- In a vibrating bowl, steel sleeves with square ends, 10 mm in diameter and 20 mm long, hop clockwise along the floor. This part lifts them from the floor onto the start of a spiral track.
- Heights are from the top of the floor. The track starts with its upper face at 2.0 mm by the wall and 5.1 mm at its inner edge, because it is banked toward the wall. It is 30 mm wide.
- The wall's inside radius is 218 mm. A centre cone's skirt stands at 184.5 mm radius.
- Sleeves must meet no upward step, either at the floor or at the track.
- Up to 20 kg of sleeves lie in the bowl, which shakes at 100 Hz. No lubricant is allowed.
- One per bowl, 100 bowls a year.

A square-ended sleeve stops at any edge that faces it, so both ends of the ramp are shaped to avoid one.

The ramp is 304 flat bar, 30 × 2 mm, rolled on edge into a helix that climbs 50 mm a turn. That is 2.25° at its middle. It runs from 187.9 to 217.9 mm radius, which leaves 3.4 mm to the cone's skirt, too little for a 10 mm sleeve.

At the lower end the full bar would be a 2 mm step. It is ground at 4° to nothing, over some 65 mm, so the sleeves run up from the floor.

The upper end is level across, while the track is banked. Over 30° the ramp rises 4.2 mm, and its top ends at 6.2 mm. Sleeves then step down, by 1 mm at the track's inner edge and 4.2 mm at the wall. A 20° ramp would end at 4.8 mm, below the inner edge, and sleeves would catch there.

The model, in build123d:

```python
"""Track ramp. Its toe is welded down and ground flush with the floor, so that square-ended parts meet no step.
z = 0 lies 1 mm above the top of the floor, at half the bar's thickness."""

from math import cos, pi, radians, sin
from build123d import *

BOWL_D = 440
BOWL_T = 2
BOWL_R = BOWL_D / 2 - BOWL_T
TRACK_W = 30
TRACK_PITCH = 50
RAMP_TURN = 30
RAMP_BEVEL = 4
TRACK_R = BOWL_R - 0.1


def polar(radius, angle):
    return Vector(radius * cos(radians(angle)), radius * sin(radians(angle)))


def prism(plane, points, amount, both=False, mode=Mode.ADD, rounds=()):
    """A polygon extruded along the plane's normal; rounds lists (corner, radius)."""
    with BuildSketch(plane, mode=Mode.PRIVATE) as outline:
        Polygon(*[tuple(point)[:2] for point in points], align=None)
        for corner, radius in rounds:
            fillet(outline.vertices().sort_by_distance((*tuple(points[corner])[:2], 0))[0], radius)
    extrude(outline.sketch, amount, dir=plane.z_dir, both=both, mode=mode)


def track_start(width):
    """The lower end of a length of track: x outward, y up, z along it."""
    radius = TRACK_R - width / 2
    return Plane((radius, 0, 0), (1, 0, 0), (0, -2 * pi * radius, TRACK_PITCH))


def wound_bar(width, turn, bank=0):
    """Flat bar wound on edge; it climbs clockwise."""
    with BuildLine(mode=Mode.PRIVATE) as path:
        Helix(TRACK_PITCH, TRACK_PITCH * turn / 360, TRACK_R - width / 2, lefthand=True)
    with BuildSketch(track_start(width), mode=Mode.PRIVATE) as bar:
        Rectangle(width, BOWL_T, rotation=-bank)
    sweep(bar.sketch, path.line, is_frenet=True)


with BuildPart() as ramp:
    wound_bar(TRACK_W, RAMP_TURN)
    edge, run = Vector(0, -BOWL_T / 2) + polar(1, -RAMP_BEVEL), polar(TRACK_R, 180 - RAMP_BEVEL)
    prism(Plane.YZ.offset(TRACK_R + 1), [edge, edge + Vector(0, run.Y), edge + run], -2 * TRACK_W, mode=Mode.SUBTRACT)

result = ramp.part
```
